Three of these carry a lamp stand, so 60,000 are made a year. The leg hangs on a 5 mm pin between two ears 16.4 mm apart, and a 4 mm rivet 86 mm further down ties it to a pair of braces; above the pin, nothing may reach more than 10.7 mm from the pin's axis. With the leg 32 degrees from plumb, the pin must be 365 mm above the floor, standing on a rubber foot that plugs into the leg's end and adds 7 mm, with a 4 mm rounded edge. The foot takes up to 20 N upwards, with the leg spread as far as 50 degrees, on indoor floors.

A round tube suits a part that is bent, drilled across and plugged at its end. It is mild steel, 16 x 1.2 mm, sawn, drilled and painted black.

The height of the pin sets the length: 420 mm from the pin to the lower end. The tube runs 6.5 mm past the pin, which leaves metal round the hole, while its corners stay 10.3 mm from the axis.

The greatest bending is at the rivet. At 50 degrees the foot lies about 256 mm further out, so 20 N gives 5.1 N m, or about 27 MPa. The cross holes lie on the tube's sides, near the neutral axis, and cost little strength there. Both are drilled 0.2 mm over their pins, through both walls in one jig, so that they line up.

CAD program (FreeCAD, mm):

```python
"""Leg."""

import FreeCAD as App
import Part
from FreeCAD import Vector

PLAY = 0.2  # of the drilled holes over their pins, on the diameter
LEG_D, LEG_WALL, LEG_L, LEG_TAIL = 16, 1.2, 420, 6.5
BRACE_AT = 86
PIVOT_D, RIVET_D = 5, 4

foot = Vector(0, 0, -LEG_L)
leg = Part.makeCylinder(LEG_D / 2, LEG_L + LEG_TAIL, foot).cut(
    Part.makeCylinder(LEG_D / 2 - LEG_WALL, LEG_L + LEG_TAIL, foot)
)
for z, d in ((0, PIVOT_D), (-BRACE_AT, RIVET_D)):
    leg = leg.cut(
        Part.makeCylinder(
            (d + PLAY) / 2, LEG_D + 2, Vector(0, -LEG_D / 2 - 1, z), Vector(0, 1, 0)
        )
    )

result = leg
Part.show(result)
```
